Between a toy robot's body and its right forearm we need a short upper arm with a rounded shoulder. Take the centre of the shoulder's ball as datum.

- The body offers a 5 mm ball on a level 3 mm stem. From 3 mm behind the ball the stem widens by 7.5° a side to 3.8 mm. The stud is loose until the arm is on it.
- A collar on the body surrounds the shoulder's inner side with a dish of 5.7 mm radius.
- The arm turns a full circle, swings outward by 80° and twists by 10°.
- A separate round cap, 6.6 mm across, closes the shoulder from outside. Its inner face lies 2.0 mm outward, and is hollowed for the ball and for a silicone pad that presses the ball inward with 7 N.
- The elbow axis runs sideways, 8.3 mm down and 0.4 forward; the forearm is centred 2.1 outward. Its cheeks close to 3.96 mm and have 2.2 mm holes, 1.2 deep. It bends forward by 90°. Its back wall slopes from 2.8 mm above the axis, 1.5 behind it, to 1.2 above at 5.5 behind.
- A pull of 90 N must not part the arm from the body.
- Quantity: 200,000 a year.

Because the stud is loose, it can be dropped through the shoulder from outside. The ball then rests on a conical seat over a 4 mm throat, which it can't pass when the arm is pulled. A bore of 6.66 mm above it takes the cap.

A slot lets the stem through as the arm swings out. It is 3.24 mm wide level with the ball's centre and 4.0 mm at the throat, too narrow for the ball. It flares toward the body for the twist, and follows the stem's taper.

Below, the arm ends in a 4 mm tongue, which the forearm's cheeks squeeze slightly. Two trunnions, 2 mm thick and 1.1 long, carry it. In shear they see 90 / (2 × 3.14) = 14 MPa, which ABS bears. A heel behind the tongue makes the shank 3.9 mm deep, and rests on the forearm's back wall when the arm is straight.

It is one ABS moulding. A flat 0.3 mm deep at the back of the shoulder sinks the gate's scar below the round surface.

CAD program (FreeCAD, mm):

```python
"""Right upper arm."""

import math
import FreeCAD as App
import Part
from FreeCAD import Vector

ELBOW = Vector(2.1, -0.4, -8.3)  # from the left shoulder
SHOULDER_SWING = 80
PLAY = 0.1  # a side, between mouldings
LEAD_IN = 0.3
GATE_FLAT = 0.3  # sinks a gate's scar below a face that runs
SHOULDER_BALL_D, SHOULDER_STEM_D, SOCKET_THROAT_D = 5, 3, 4
STUD_NECK, STUD_TAPER = 3, 7.5  # from so far behind the ball's centre the stem widens by this half angle, up to its shank
PAULDRON = [(0, -3.5), (4.2, -3.5, 0.6), (4.8, -2.6, 2), (5.2, -0.6), (5.05, 0.9, 3), (4.7, 1.7, 0.3), (4.35, 1.8), (3.6, 3.2, 2.5), (2.5, 3.9, 0.5),
            (2.2, 3.9), (1.9, 4.5, 0.6), (0, 4.7)]  # radius, x, blend
CAP_D, CAP_SEAT = 6.6, 2  # the cap that shuts the ball in
SEAT_ANGLE, SLOT_FLARE = 30, 14  # half angles of the ball's seat and of the stem's slot
TONGUE_W, TONGUE_R, TONGUE_FRONT, ELBOW_SWEEP_R = 4, 2.2, 0.5, 3.8
HEEL = 3.4  # over the forearm's back wall the shank reaches so far behind the pivot
TRUNNION_D, TRUNNION_L = 2, 1.1
FOREARM_TOP = [(-5, -0.6), (-3.2, 0.5), (-2.4, 2), (-1, 2.8), (1.5, 2.8), (5.5, 1.2)]  # y, z


def slope(degrees):
    return math.tan(math.radians(degrees))


def polygon(points):
    return Part.makePolygon(points + points[:1])


def blended(points):
    """A polygon through (radius, x) points; a third number rounds that corner."""
    corners, turns = [Vector(p[1], p[0], 0) for p in points], []
    for before, corner, after, given in zip(corners[-1:] + corners, corners, corners[1:] + corners[:1], points):
        if len(given) == 2:
            turns.append([corner])
            continue
        a, b, radius = (before - corner).normalize(), (after - corner).normalize(), given[2]
        half = a.getAngle(b) / 2
        middle = corner + (a + b).normalize() * (radius / math.sin(half) - radius)
        turns.append([corner + a * (radius / math.tan(half)), middle, corner + b * (radius / math.tan(half))])
    edges = []
    for turn, following in zip(turns, turns[1:] + turns[:1]):
        if len(turn) == 3:
            edges.append(Part.Arc(*turn).toShape())
        edges.append(Part.LineSegment(turn[-1], following[0]).toShape())
    return Part.Face(Part.Wire(edges))


def turned(profile, at=(0, 0)):
    """A solid of revolution about the x axis, or a parallel through (y, z), from (radius, x) points, blended where they have a third number."""
    solid = blended(profile).revolve(Vector(0, 0, 0), Vector(1, 0, 0), 360)
    return solid.translated(Vector(0, at[0], at[1]))


def spigot(at, d, root, tip):
    """A pin with a lead-in at its tip."""
    r, lead = d / 2, math.copysign(LEAD_IN, tip - root)
    return turned([(0, root), (r, root), (r, tip - lead), (r - LEAD_IN, tip), (0, tip)], at)


def swept_stem(d, first, last, start, end, reach=12):
    """The room that a stem of diameter d sweeps about the y axis, between two angles from straight down."""
    ways = [Vector(math.sin(a), 0, -math.cos(a)) for a in map(math.radians, (first, (first + last) / 2, last))]
    across = [Vector(-w.z, 0, w.x) * (d / 2) for w in ways]
    points = [across[0] * -1, ways[0] * reach - across[0], ways[1] * (reach * 1.5), ways[2] * reach + across[2], across[2]]
    face = Part.Face(polygon([p + Vector(0, start, 0) for p in points]))
    return face.extrude(Vector(0, end - start, 0))


def on_seat(r):
    """Where the cone that the shoulder's ball rests in has that radius."""
    angle = math.radians(SEAT_ANGLE)
    return r, (r * math.cos(angle) - SHOULDER_BALL_D / 2) / math.sin(angle)


def shoulder_socket():
    bore, (throat, x) = SHOULDER_BALL_D / 2 + PLAY, on_seat(SOCKET_THROAT_D / 2)
    return turned([(0, CAP_SEAT + 0.5), (bore + 0.05, CAP_SEAT + 0.5), on_seat(bore), (throat, x), (throat, x - 0.2), (bore + 0.2, -4), (0, -4)])


def shank_outline(x, inset):
    """The outline of shank and tongue at x, drawn in by the inset."""
    y, z = ELBOW.y, ELBOW.z
    (y0, z0), (y1, z1) = FOREARM_TOP[-2:]
    fall = (z1 - z0) / (y1 - y0)
    r = TONGUE_R - inset
    front, rear, heel = y - TONGUE_FRONT + inset, y + r, y + HEEL - inset
    fore, top = -1.8 + inset, -1 - inset

    def rest(v):  # with the arm straight it rests on the forearm's back wall
        return z + z0 + fall * (v - y - y0) + inset * math.hypot(1, fall)

    def bevel(v):
        return z + ELBOW_SWEEP_R + (y - TONGUE_FRONT - v) + inset * math.sqrt(2)

    points = [Vector(x, v, w) for v, w in (
        (front, z + math.sqrt(r ** 2 - (y - front) ** 2)), (front, bevel(front)), (fore, bevel(fore)), (fore, top),
        (heel, top), (heel, rest(heel)), (rear, rest(rear)), (rear, z))]
    edges = [Part.LineSegment(a, b).toShape() for a, b in zip(points, points[1:])]
    edges.append(Part.Arc(points[-1], Vector(x, y, z - r), points[0]).toShape())
    return Part.Wire(edges)


def make_left_upper_arm():
    """The stud is dropped through it from the outside. Its ball can't pass the throat or the slot in which the arm swings out."""
    pivot = (ELBOW.y, ELBOW.z)
    inner, outer = ELBOW.x - TONGUE_W / 2, ELBOW.x + TONGUE_W / 2
    r = CAP_D / 2 + 0.03
    arm = turned(PAULDRON)
    arm = arm.cut(Part.makeCylinder(ELBOW_SWEEP_R, 12, Vector(-6, *pivot), Vector(1, 0, 0)))
    shank = Part.makeLoft([shank_outline(inner, 0), shank_outline(outer, TONGUE_W * slope(0.6))], True, True)
    trunnions = [spigot(pivot, TRUNNION_D, ELBOW.x, tip) for tip in (inner - TRUNNION_L, outer + TRUNNION_L)]
    arm = arm.fuse(shank).multiFuse(trunnions).removeSplitter()
    arm = arm.cut(turned([(0, CAP_SEAT), (r, CAP_SEAT), (r, 3.3), (r + 2, 5), (0, 5)]))  # for the cap
    arm = arm.cut(shoulder_socket()).cut(shoulder_slot())
    return arm.cut(Part.makeBox(40, 20, 40, Vector(-20, max(PAULDRON)[0] - GATE_FLAT, -20)))


def shoulder_slot():
    """The stem's way as the arm swings out. It widens toward the body, so that the arm can twist as well, and outward with the stem's taper."""
    width, reach, halfway = SHOULDER_STEM_D + 0.04, 7, math.cos(math.radians(45))
    halves = [(0, width / 2), (STUD_NECK * halfway, width / 2), (reach, width / 2 + (reach / halfway - STUD_NECK) * slope(STUD_TAPER))]
    sides = [(z, [(x, half + PLAY - x * slope(SLOT_FLARE)) for x in (-reach, 3)]) for z, half in halves]
    flare = Part.makeLoft([polygon([Vector(x, y, z) for x, y in side + [(x, -y) for x, y in side[::-1]]]) for z, side in sides], True, True)
    narrow = (width - 2 * STUD_NECK * slope(STUD_TAPER)) * math.cos(math.radians(STUD_TAPER))
    neck, taper = (swept_stem(d, -90 - SHOULDER_SWING - angle, -90, -4, 4) for d, angle in ((width, 0), (narrow, STUD_TAPER)))
    return neck.fuse(taper).removeSplitter().common(flare)


part = make_left_upper_arm()

result = part.mirror(Vector(0, 0, 0), Vector(1, 0, 0))
Part.show(result)
```
